- Presses on top of a filled paper bag so that it can't shift while a robot swings it.
- It hangs under the shoe of a guided air cylinder. The shoe is 118 x 44 mm and 12 mm thick, with four M8 threads at ±53 mm along the bag and ±15 mm across, from its centre.
- The bag is up to 700 x 350 mm.
- The closed jaws leave 420 mm across the bag, centred on the shoe.
- Force: 250 N in normal use, 750 N if the pressure regulator fails.
- It moves 100 mm up and down with each bag.
- Its underside touches paper and plastic film, which must not tear.
- 200 a year, in a dusty hall.

Bags tear on anything that stands out, so the underside must be flush. That calls for countersunk screws and a plate thick enough to hold their heads.

An M8 countersink is about 4.5 mm deep here. In 6.35 mm plate it leaves nearly 2 mm of straight hole beneath the head. I laser-cut the plate from 6061-T6, drill and countersink the four holes, round the lower edge with a corner-rounding cutter, and anodise it. The corners have a 10 mm radius.

A square lower edge, as the laser leaves it, could still tear a bag: the whole of it presses into the paper, as the bag is larger than the plate. So that edge is rounded to a 3 mm radius all round, which leaves 3.35 mm of the plate's thickness straight above it.

At 385 x 250 mm it covers the middle of the bag and moves between the closed jaws with 85 mm free on each side.

The long ends overhang the shoe by 133 mm. With 750 N spread evenly, the bending moment at the shoe's edge is about 17 N m. Over a 250 mm width that averages 10 MPa, so ribs aren't needed.

The model, in build123d:

```python
"""Press plate."""

import math
from collections import namedtuple
from build123d import *

LEAD = 0.8
PITCH = {3: 0.5, 4: 0.7, 5: 0.8, 6: 1, 8: 1.25, 10: 1.5, 12: 1.75, 16: 2, 20: 2.5}
CLEAR = {3: 3.4, 4: 4.5, 5: 5.5, 6: 6.6, 8: 9, 10: 11, 12: 13.5, 16: 17.5, 20: 22}
CONE_HEAD = 2.24
PRESS_L, PRESS_W, PRESS_T = 385, 250, 6.35
PRESS_EDGE_R = 3  # round the underside, which presses into the bag
PRESS_SCREWS = [(x * 53, y * 15) for x in (-1, 1) for y in (-1, 1)]


def joined(runs):
    """A face from corner points and three-point arcs, with straight lines between them."""
    edges = []
    for run, after in zip(runs, runs[1:] + runs[:1]):
        if len(run) == 3:
            edges.append(Edge.make_three_point_arc(*run))
        if (after[0] - run[-1]).length > 1e-6:
            edges.append(Edge.make_line(run[-1], after[0]))
    face = Face(Wire(edges))
    return face if face.normal_at().Z > 0 else joined([run[::-1] for run in runs[::-1]])


def outline(*corners):
    """A face through corners (x, y) or (x, y, radius)."""
    points, runs = [Vector(c[0], c[1]) for c in corners], []
    for k, (p, corner) in enumerate(zip(points, corners)):
        r = corner[2] if len(corner) > 2 else 0
        a, b = (points[k - 1] - p).normalized(), (points[(k + 1) % len(points)] - p).normalized()
        half = math.radians(a.get_angle(b)) / 2
        runs.append([p + a * (r / math.tan(half)), p + (a + b).normalized() * (r / math.sin(half) - r), p + b * (r / math.tan(half))] if r else [p])
    return joined(runs)


def oblong(x0, y0, x1, y1, r=0):
    return outline((x0, y0, r), (x1, y0, r), (x1, y1, r), (x0, y1, r))


def centred(length, width, r, at=(0, 0)):
    return oblong(at[0] - length / 2, at[1] - width / 2, at[0] + length / 2, at[1] + width / 2, r)


def spun(*corners):
    """A solid of revolution about Z from corners (radius, z) or (radius, z, fillet)."""
    return Solid.revolve(Plane.XZ * outline(*corners), 360, Axis.Z)


Bore = namedtuple("Bore", "kind at way d depth lead", defaults=(LEAD,))


def bores(kind, points, z, way, d, depth):
    """Holes along Z from the level z; way is 1 or -1."""
    return [Bore(kind, (*p, z), (0, 0, way), d, depth) for p in points]


def pilot_depth(hole):
    return hole.depth + 3 * PITCH[hole.d]


def cutter(hole):
    r = hole.d / 2
    line = [(r, 0), (r, hole.depth), (0, hole.depth)]
    if hole.kind == "tap":
        core = r - PITCH[hole.d] / 2
        line[2:] = [(core, hole.depth), (core, pilot_depth(hole)), (0, pilot_depth(hole))]
    elif hole.kind == "cone":
        head, r = CONE_HEAD * r, CLEAR[hole.d] / 2
        line = [(head, 0), (r, head - r), (r, hole.depth), (0, hole.depth)]
    elif hole.kind != "drill" and hole.d > 24:
        line[:1] = [(r + hole.lead, 0), (r, hole.lead)]
    return Plane(hole.at, z_dir=hole.way).location * spun((0, 0), *line)


def drill(holes):
    """Cuts holes from the part that is being built, the large ones first."""
    for d in sorted({h.d for h in holes}, reverse=True):
        add([cutter(h) for h in holes if h.d == d], mode=Mode.SUBTRACT)


Plate = namedtuple("Plate", "face t cut holes", defaults=((), ()))
PRESS_PLATE = Plate(centred(PRESS_L, PRESS_W, 10), PRESS_T, (), bores("cone", PRESS_SCREWS, 0, 1, 8, PRESS_T))  # nothing stands out to tear a bag
shape = PRESS_PLATE

with BuildPart() as piece:
    with BuildSketch():
        add(shape.face)
        if shape.cut:
            add(shape.cut, mode=Mode.SUBTRACT)
    extrude(amount=shape.t)
    fillet(piece.edges().group_by(Axis.Z)[0], PRESS_EDGE_R)
    drill(shape.holes)

result = piece.part
```
